This part joins the gear of a robot's largest joints to the next arm member. Datum is the gear's output face, z = 0, with the gear at +z. The output ring offers a pilot bore of 88 mm, eight M10 threads on a 106 mm circle and a face out to 142 mm diameter; beyond that lies the housing, which turns relative to the part. The next member is a sleeve of 165 mm bore, open from z = −1.5 to −23.5, held by twelve radial M6 countersunk screws and clocked by a 5 mm pin, all at z = −12.5. A cable tube with a 20 mm seat is pressed in on the axis. The joint passes 1,200 N m of torque and up to 1,250 N m of tilt. Six hundred a year are needed, for indoor use.

Everything here is concentric, so I turn it from bar and drill it in a jig.

The gear screws decide the material. Torque by friction at 0.15 asks 1,200 / (8 x 0.053 x 0.15) = 19 kN per screw, and tilt adds 2 x 1,250 / (8 x 0.053) = 6 kN. With a margin of 1.3 that is 32 kN on the 106 mm² under a head: about 300 MPa. That is over the yield of 6061-T6, so the part is 7075-T6.

A 12 mm disc takes those screws. Its 124 mm hollow sinks their 10 mm heads inside the rim. The rim is 20 mm thick, so the M6 threads can be blind and still hold 10 mm of screw. It fits the sleeve with 0.04 mm of play on the radius. A step at 140 mm diameter holds the rim 1.5 mm off the housing, and a 2.5 mm pilot centres the part in the gear.

CAD program (CadQuery, mm):

```python
"""Shoulder output flange."""

import math
import cadquery as cq

PITCH = {6: 1}
TAP_DRILL = {6: 5}
CLEARANCE = {10: 11}
DRILL_POINT = 118
SLIP = 0.02
HOUSING_SLIP = 0.04
LEAD = 0.5  # lead-in chamfer
RUNNING_GAP = 1.5
BAND = 1.5

seat = 10
seam, band, sleeve = 90, 24, 6
seam_screw, seam_pin = (6, 16, 12), (5, 12)
race = (71, 28)
out_screw, out_pilot, out_disc, out_hollow = (10, 25, 53, 8), 44, 12, 62
socket, spigot = seam - BAND - sleeve, band - 2
seam_thread, pin_depth = seam_screw[1] - sleeve + 0.3 + 2 * PITCH[seam_screw[0]], seam_pin[1] - sleeve + 0.8
OUT_PILOT = 2.5  # how far an output flange enters the reducer


def spaced(count, start=0):
    return [start + 360 * n / count for n in range(count)]


def radial_drill(d, depth, head=None):
    """A drill pointing inward from the spigot's rim; head: (diameter, depth) of a counterbore."""
    r, top = d / 2, 0.5
    mouth = [(socket + top, head[0] / 2), (socket - head[1], head[0] / 2), (socket - head[1], r)] if head else [(socket + top, r)]
    tip = r / math.tan(math.radians(DRILL_POINT / 2))
    return (
        cq.Workplane("XY", origin=(0, 0, -RUNNING_GAP - spigot / 2))
        .polyline([(socket + top, 0), *mouth, (socket - depth, r), (socket - depth - tip, 0)])
        .close()
        .revolve(360, (0, 0, 0), (1, 0, 0))
    )


end, rim, pilot = -RUNNING_GAP - spigot, socket - HOUSING_SLIP, out_pilot - SLIP
flange = (
    cq.Workplane("XZ")
    .polyline([
        (seat + 1, -out_disc), (out_hollow, -out_disc), (out_hollow, end),
        (rim - 1, end), (rim, end + 1),
        (rim, -RUNNING_GAP - LEAD), (rim - LEAD, -RUNNING_GAP),
        (race[0] - 1, -RUNNING_GAP), (race[0] - 1, 0), (pilot, 0),
        (pilot, OUT_PILOT - LEAD), (pilot - LEAD, OUT_PILOT),
        (seat + 0.3, OUT_PILOT), (seat, OUT_PILOT - 0.3), (seat, -out_disc + 1),
    ])
    .close()
    .revolve(360, (0, 0, 0), (0, 1, 0))
)

# output screws
flange = (
    flange.copyWorkplane(cq.Workplane("XY", origin=(0, 0, OUT_PILOT)))
    .polarArray(out_screw[2], 0, 360, out_screw[3])
    .hole(CLEARANCE[out_screw[0]])
)

# Blind threads, drilled two pitches deeper.
thread = radial_drill(TAP_DRILL[seam_screw[0]], seam_thread + 2 * PITCH[seam_screw[0]], head=(seam_screw[0], seam_thread))
for angle in spaced(seam_screw[2], 180 / seam_screw[2]):
    flange = flange.cut(thread.rotate((0, 0, 0), (0, 0, 1), angle))

# pin hole
flange = flange.cut(radial_drill(seam_pin[0] + SLIP, pin_depth))

result = flange
```
